Four copper wires of up to 4 mm² meet at one potential in a rail-mounted terminal block, and this part carries the current between them: 30 A steadily and 480 A for one second, at up to 105 °C. Measured from the middle of its length and its underside there, a steel spring grips it at x = ±19.3 and ±32.8 mm, about 10 mm up, through a window 3.5 mm wide that leaves room for 1.1 mm of metal; the wire comes down on the outward side of each grip, is pressed on with about 21 N and may be pulled up with 60 N, and its strands must not stray out of the open front. The plastic room is 76.6 mm long and 5.4 mm deep. Its floor rises by 0.3 mm between x = ±16.2 and ±17.8 mm, and at the grips its roof is 13.2 mm up. A jumper needs a slot of 5.5 x 1.2 mm at x = 6.7, with its middle 2.6 mm behind the open front. The block sells 1,000,000 times a year.

One strip can be both conductor and clamping post, so no joint lies between wire and wire. I take hard, pre-tinned copper ETP, 1 mm thick to suit the spring's window, and form it in a progressive die with inner radii of 0.8 mm.

The bar is 5.3 mm wide. Beside the jumper slot 4.1 mm² remain, and 480 / 4.1 = 117 A/mm², slightly less than in a 4 mm² wire. The lance ends, at 3.5 mm², and the neck roots, at 2.7 mm², are narrower but short.

At each grip a web folds up from the front edge and fences in the strands. From it a tongue turns back across the bar. Its neck is 3.3 mm wide, which leaves 0.1 mm each side in the window. The neck leans 8 degrees toward the wire and the tip bends 68 degrees the other way. The bend between them is the contact ridge, and the tip leads the wire in.

CAD program (CadQuery, mm):

```python
"""Current bar.

x runs from the middle of its length, y from the plastic room's open front to its back.
The underside of the bar's middle lies at z = 10.3, not at 0.
"""

from math import cos, radians, sin
import cadquery as cq

RAIL_X = 6.7
HEIGHT = 29
DEPTH = 5.4  # of the plastic room
TONGUES = (19.3, 32.8)
JUMPER_X = RAIL_X
JUMPER_Y = 2.6
BAR_T, BAR_R, BAR_FRONT, BAR_Z = 1, 0.8, 0.1, 10.3
BAR_W, FOLD = DEPTH - BAR_FRONT, BAR_R + BAR_T
JOGGLE_X, JOGGLE, JOGGLE_ANGLE = 15.8, 0.3, 12
JOGGLE_L = (JOGGLE - (BAR_R + FOLD) * (1 - cos(radians(JOGGLE_ANGLE)))) / sin(radians(JOGGLE_ANGLE))
JOGGLE_RUN = JOGGLE_L * cos(radians(JOGGLE_ANGLE)) + (BAR_R + FOLD) * sin(radians(JOGGLE_ANGLE))
LEDGE_Z = BAR_Z + JOGGLE
WEB_W, WEB_LOW, WEB_TOP = 5.3, 18.7, 19.3
WEB_FOOT = 4  # lanced from the bar, which keeps its whole width beside it
BAR_END = TONGUES[1] + WEB_W
NECK_W, NECK_Z = 3.3, 19.7  # it fills the window
NECK_LEAN, NECK_L = 8, 1.1  # toward the wire, so that the tip's bend is the contact ridge
TIP_ANGLE, TIP_L = 68, 1.1
JUMPER_SLOT = (5.5, 1.2)  # leaves 4.1 mm2
WINDOW_W = 3.7  # at its widest; 3.5 at the edge that grips
CLAMP_Y = BAR_FRONT + BAR_T + WINDOW_W / 2  # entry, window and neck share this middle


def side_plane(y):
    """Workplane in x and z, y behind the open side; its normal points out of that side."""
    return cq.Workplane("XZ", origin=(0, y, 0))


def strip(plane, start, heading, bends, last, thickness):
    """Edge view of bent strip from the middle of one end; bends are (flat before, inner radius, angle)."""
    x, y = start
    stations = [(x, y, heading)]  # along the strip's middle: ends, and start, middle and end of each bend

    def advance(length, direction):
        return x + length * cos(radians(direction)), y + length * sin(radians(direction))

    for flat, radius, angle in bends:
        x, y = advance(flat, heading)
        stations.append((x, y, heading))
        chord = 2 * (radius + thickness / 2) * sin(radians(abs(angle) / 4))
        for _ in range(2):
            x, y = advance(chord, heading + angle / 4)
            heading += angle / 2
            stations.append((x, y, heading))
    x, y = advance(last, heading)
    stations.append((x, y, heading))

    there, back = [
        [(px - left * sin(radians(way)), py + left * cos(radians(way))) for px, py, way in stations]
        for left in (thickness / 2, -thickness / 2)
    ]
    back.reverse()
    outline = plane.moveTo(*back[-1])
    for side in (there, back):
        outline = outline.lineTo(*side[0])
        for i in range(len(bends)):
            before, middle, after = side[3 * i + 1 : 3 * i + 4]
            outline = outline.lineTo(*before).threePointArc(middle, after)
        outline = outline.lineTo(*side[-1])
    return outline.close()


def web_and_tongue():
    """One clamp's share of the bar: a web folded up from the front edge, and a tongue folded back from the web."""
    foot, tongue = LEDGE_Z + FOLD, BAR_FRONT + FOLD
    front, back = CLAMP_Y - NECK_W / 2, CLAMP_Y + NECK_W / 2
    neck = [(NECK_Z - WEB_TOP, BAR_R, NECK_LEAN), (NECK_L, BAR_R, -TIP_ANGLE)]
    # neck through the window; its tip leads the wire in and keeps the spring on
    stand = strip(side_plane(front), (-BAR_T / 2, WEB_TOP), 90, neck, TIP_L, BAR_T).extrude(front - back)
    # it flares out over the tongue's bend
    flare = (
        cq.Workplane("YZ")
        .polyline([(front, WEB_TOP), (tongue, WEB_TOP), (front, NECK_Z)])
        .close()
        .extrude(-BAR_T)
    )
    web = strip(
        cq.Workplane("XY", origin=(0, 0, foot)),
        (-WEB_W, BAR_FRONT + BAR_T / 2),
        0,
        [(WEB_W - FOLD, BAR_R, 90)],
        DEPTH - tongue,
        BAR_T,
    ).extrude(WEB_TOP - foot)
    # the web's sloping top guides the spring's tail
    slope = (
        side_plane(0)
        .polyline([(-WEB_W, WEB_LOW), (-FOLD, WEB_TOP), (-WEB_W, WEB_TOP)])
        .close()
        .extrude(-tongue)
    )
    # bend at the web's foot
    outer, inner = FOLD * sin(radians(45)), BAR_R * sin(radians(45))
    bend = (
        cq.Workplane("YZ", origin=(-WEB_W, 0, 0))
        .moveTo(BAR_FRONT, foot)
        .threePointArc((tongue - outer, foot - outer), (tongue, LEDGE_Z))
        .line(BAR_T, 0)
        .line(0, BAR_T)
        .line(-BAR_T, 0)
        .threePointArc((tongue - inner, foot - inner), (BAR_FRONT + BAR_T, foot))
        .close()
        .extrude(WEB_FOOT)
    )
    return stand.cut(flare).union(web).cut(slope).union(bend)


joggle = [(JOGGLE_X, BAR_R, -JOGGLE_ANGLE), (JOGGLE_L, BAR_R, JOGGLE_ANGLE)]
stand = web_and_tongue()
bar = strip(
    side_plane(BAR_FRONT), (0, BAR_Z + BAR_T / 2), 180, joggle, BAR_END - JOGGLE_X - JOGGLE_RUN, BAR_T
).extrude(-BAR_W)
# where the webs' feet bend up
notches = (
    cq.Workplane("XY")
    .pushPoints([(-x - WEB_W + WEB_FOOT / 2, BAR_FRONT) for x in TONGUES])
    .rect(WEB_FOOT, 2 * FOLD)
    .extrude(HEIGHT)
)
bar = bar.cut(notches)
for x in TONGUES:
    bar = bar.union(stand.translate((-x, 0, 0)))
bar = bar.mirror("YZ", union=True)
jumper = cq.Workplane("XY").center(JUMPER_X, JUMPER_Y).slot2D(*JUMPER_SLOT).extrude(HEIGHT)

result = bar.cut(jumper)
```
